The hull-side plate of a robot's left track frame. Positions (x, z) in mm from hull middle and ground; front at -x.

- Five 18 mm pivot pins: x -264, -84, 96, 276 at z 206; and 454, 195. Behind each, a hull support enters with an 11.9 mm spigot, 3.5 long.
- Eleven 13.9 mm posts, each held by an M8 screw: 21 ahead and 25 below each of the first four pins; 140 ahead and 54 below them; and at 416, 187; 419, 270; 285, 115.
- Pins and posts are 43 long; the frame's two plates stand 39 apart.
- A 20 mm idler axle slides from x 537 to 569 at z 240.
- 28 mm axle sleeves cross this plate's plane. They start 67 ahead and 129 below the first four pins and swing up 25 degrees about them. A fifth stands still at 368, 77.
- 13 mm screw heads on the same swinging arms cross it too. They start 80 ahead and 38 above the first four pins and rise as the sleeves do.
- Landing: 3.2 kN at the front pin.
- Mud and water. 100 a year.

Pins and posts are 4 mm longer than the gap, so they stand 2 mm deep in each plate. That takes side loads off the screws. The plate is 6 mm 6061-T6: with a 2 mm seat milled in, 4 mm remains, and the 3.5 mm spigot ends below the seat's floor, so the pin clamps on the plate and not on the spigot. The landing load on the spigot's 3 mm of full diameter is 3,200 / (11.9 × 3) = 90 MPa.

The outline is laser-cut. The seats, 18.05 and 14 mm, are then milled from the face that looks at the other plate. Spigot holes are 12.3 mm and screw holes 9.

The lower edge drops in a lobe round each forward post and arches up between them, which leaves the axle sleeves free to swing. The top edge stays down at z 235 along the arms: their screw heads start at 206 + 38 - 6.5 = 237.5, 2.5 mm above it, and only rise from there. Windows between the pivots save weight. The idler's slot is 20.3 mm high and gives the axle its 32 mm of travel.

The part in CadQuery (millimetres):

```python
"""Left inner side plate."""

import math
import cadquery as cq

IDLER = (555, 240)
AXLE_D = 19.98
PLATE_T = 6
STATION, PIVOT_Z = 180, 206
PIVOTS = [(-264 + STATION * k, PIVOT_Z) for k in range(4)]
SPRING_FOOT = (-140, -54)
STOP_RADIUS = 32.5
STOP_ANGLE = 230
LAST_PIVOT, LAST_STOP, BLOCK_TOP, KEEL = (454, 195), (416, 187), (419, 270), (285, 115)
PLATE_TOP, PLATE_CREST, WINDOW_TOP = 235, 274, 214
PLATE_EYES, PLATE_EYE = [(-318, 219), (-161, 225), (-35, 225), (185, 225), (299, 170), (396, 163)], 7  # spare holes
PIN_SEAT, SPACER_SEAT, SEAT_DEPTH = 18.05, 14, 2  # pins and spacers stand in seats in both side plates
TIP_HOLE = 12.3
TENSION_IN = 18
TENSION_OUT = 14
CLEAR = {3: 3.4, 4: 4.5, 6: 6.6, 8: 9, 10: 11}  # clearance holes


def polar(radius, angle):
    return radius * math.cos(math.radians(angle)), radius * math.sin(math.radians(angle))


def plus(a, b):
    return tuple(p + q for p, q in zip(a, b))


STOP_SPACER = polar(STOP_RADIUS, STOP_ANGLE)
FRAME_PINS = PIVOTS + [LAST_PIVOT]
SPRING_ANCHORS = [plus(p, SPRING_FOOT) for p in PIVOTS]
FRAME_SPACERS = [plus(p, STOP_SPACER) for p in PIVOTS] + SPRING_ANCHORS + [LAST_STOP, BLOCK_TOP, KEEL]


def outline(*points):
    """A closed outline; a point (x, y, via x, via y) is reached by an arc through the second pair."""
    sketch = cq.Workplane("XY").moveTo(*points[0][:2])
    for p in points[1:] + points[:1]:
        sketch = sketch.threePointArc(p[2:], p[:2]) if len(p) == 4 else sketch.lineTo(*p)
    return sketch.close()


def side_blank(pivot_hole):
    def lobe(x):
        """The foot that holds the spring of the pivot at x."""
        foot, z = plus((x, PIVOT_Z), SPRING_FOOT)
        return (foot + 10, z - 7), (foot - 10, z - 7, foot, z - 12)

    nose = plus(PIVOTS[0], SPRING_FOOT)
    tail = IDLER[0] + TENSION_OUT
    edge = [(*plus(nose, (6, -11)), -355, 165), (*plus(nose, (-11, 4)), *plus(nose, (-9, -8))), (-290, PLATE_TOP, -368, 212), (371, PLATE_TOP), (385, PLATE_CREST),
            (BLOCK_TOP[0] - 10, PLATE_CREST), (BLOCK_TOP[0] + 10, PLATE_CREST, BLOCK_TOP[0], BLOCK_TOP[1] + 10), (tail, PLATE_CREST),
            (tail, 2 * IDLER[1] - PLATE_CREST, tail + PLATE_CREST - IDLER[1], IDLER[1]), (497, 194), (460, 183), (412, 174), (402, 151), (304, 111, 345, 151), (300, 100), (272, 100), (268, 111)]
    start, end = lobe(PIVOTS[3][0])
    edge += [(*start, 212, 160), end]
    for x, _ in PIVOTS[2:0:-1]:  # an arch over each wheel
        start, end = lobe(x)
        edge += [(x + 6, 164), (x - 12, 169), (x - 31, 169), (x - 44, 180), (*start, x - 91, 172), end]
    edge += [(PIVOTS[0][0] + 6, 164), (PIVOTS[0][0] - 12, 169), (PIVOTS[0][0] - 40, 173)]

    x = PIVOTS[0][0]
    windows = [outline((x - 82, 192, x - 46, 198), (x - 31, WINDOW_TOP, x - 58, 207), (x - 14, WINDOW_TOP), (x - 14, 194))]
    for x, _ in PIVOTS[1:3]:
        windows.append(outline((x - 138, 171, x - 96, 193), (x - 166, 191), (x - 152, WINDOW_TOP), (x - 34, WINDOW_TOP), (x - 29, 205), (x - 55, 204)))
    x = PIVOTS[3][0]
    windows.append(outline((x - 138, 171, x - 81, 187), (x - 156, 191), (x - 144, WINDOW_TOP), (x - 16, WINDOW_TOP), (x - 16, 197), (x - 28, 192), (x - 34, 177)))

    plate = outline(*edge).extrude(PLATE_T)
    for window in windows:
        plate = plate.cut(window.extrude(PLATE_T))
    return (
        plate
        .pushPoints([(445 + 20.5 * k, 249) for k in (-1, 0, 1)])
        .slot2D(26, 8, 60).cutBlind(PLATE_T)
        .pushPoints([(IDLER[0] + (TENSION_OUT - TENSION_IN) / 2, IDLER[1])])
        .slot2D(TENSION_IN + TENSION_OUT + AXLE_D, AXLE_D + 0.3).cutBlind(PLATE_T)
        .pushPoints(FRAME_PINS).circle(pivot_hole / 2).cutBlind(PLATE_T)
        .pushPoints(FRAME_SPACERS).circle(CLEAR[8] / 2).cutBlind(PLATE_T)
        .pushPoints(PLATE_EYES).circle(PLATE_EYE / 2).cutBlind(PLATE_T)
    )


PLATE_SEATS = {PIN_SEAT: FRAME_PINS, SPACER_SEAT: FRAME_SPACERS}

plate = side_blank(TIP_HOLE)
for d, points in PLATE_SEATS.items():
    plate = (
        plate.faces(">Z").workplane(origin=(0, 0, 0))
        .pushPoints(points).circle(d / 2).cutBlind(-SEAT_DEPTH)
    )

result = plate
```
